On each side of a small underwater vehicle two of these parts fix a boom, a 16 mm aluminium tube running fore and aft, to M5 cross rods that stick out of the hull, and seat a float on top. Taking the boom's axis as datum, the rod crosses it at right angles through a drilled hole in the boom, a nut on the rod offers a face 22.3 mm inboard, a washer and lock nut close from 15 mm outboard, and the float, a pipe of 50 mm diameter parallel to the boom, has its axis 43 mm above and is tied down separately. On land each part passes on about 11.5 N, a quarter of the vehicle, from feet 41 mm outboard of the boom; 120 are needed a year, for use in lakes.

One piece has to clamp the boom and cradle the float, and the rod's own nuts can do the clamping. Saddle, bore and slit form one profile, crossed by the rod hole; at 120 a year powder printing in PA12 makes them all in one step without tooling.

- The 16 mm bore is cut by a 1.2 mm slit that runs down through the bottom and stops 14 mm above the axis. The nuts bear on faces 37.3 mm apart and draw the slit shut on the boom.
- Under the float 4 mm of nylon remains above the slit and acts as the hinge.
- The 5.5 mm rod hole passes through the boom's axis. The rod therefore pins the boom against turning under 11.5 N × 41 mm = 470 N·mm, and friction only takes up the play.
- The saddle has a 25 mm radius and is 10 mm deep, so the pipe can't roll off before it is tied.
- A length of 24 mm along the boom steadies it on the rod.

CAD program (CadQuery, mm):

```python
"""Carrier. Saddles the float, and clamps the boom as the cross rod's nuts draw its slit shut; its origin lies on the boom's axis at one end of the part, with x outboard, y up and z along the boom."""

import cadquery as cq

M5_HOLE = 5.5
HALF_WIDTH = 100
ROD_Z = 60
WASHER_T = 1
BOOM_X = 128
BOOM_D = 16
FLOAT_Z = 103
FLOAT_D = 50
NUT_M5 = 4.7
CARRIER_X, CARRIER_WIDE, CARRIER_SLIT = (HALF_WIDTH + WASHER_T + NUT_M5, 143), 24, (1.2, 14)  # the nuts' two faces from the hull's middle; length along the boom; the slit's width and its top above the boom's axis


def block(corners, length):
    """A prism through corners (x, y, radius), rounded along its upright edges."""
    body = cq.Workplane("XY").polyline([c[:2] for c in corners]).close().extrude(length)
    for x, y, radius in corners:
        body = body.edges(cq.selectors.NearestToPointSelector((x, y, length / 2))).fillet(radius)
    return body


inboard, outboard = (x - BOOM_X for x in CARRIER_X)
carrier = block(
    [(inboard, -8, 2), (-12, -16, 10), (outboard, -16, 10), (outboard, 7, 2), (24, 13, 3), (24, 28, 2), (inboard, 28, 2)],
    CARRIER_WIDE,
)
saddle = cq.Workplane("XY").center(0, FLOAT_Z - ROD_Z).circle(FLOAT_D / 2).extrude(CARRIER_WIDE)
boom = cq.Workplane("XY").circle(BOOM_D / 2).extrude(CARRIER_WIDE)
carrier = carrier.cut(saddle).cut(boom)
carrier = carrier.edges("%CIRCLE").filter(lambda e: e.IsClosed()).chamfer(0.6)

slit = (
    cq.Workplane("XY")
    .box(CARRIER_SLIT[0], 2 * BOOM_D, CARRIER_WIDE, centered=(True, False, False))
    .edges("|Z")
    .fillet(0.5)
    .translate((0, CARRIER_SLIT[1] - 2 * BOOM_D, 0))
)
rod = cq.Workplane("YZ", origin=(0, 0, CARRIER_WIDE / 2)).circle(M5_HOLE / 2).extrude(30, both=True)

result = carrier.cut(slit).cut(rod)
```
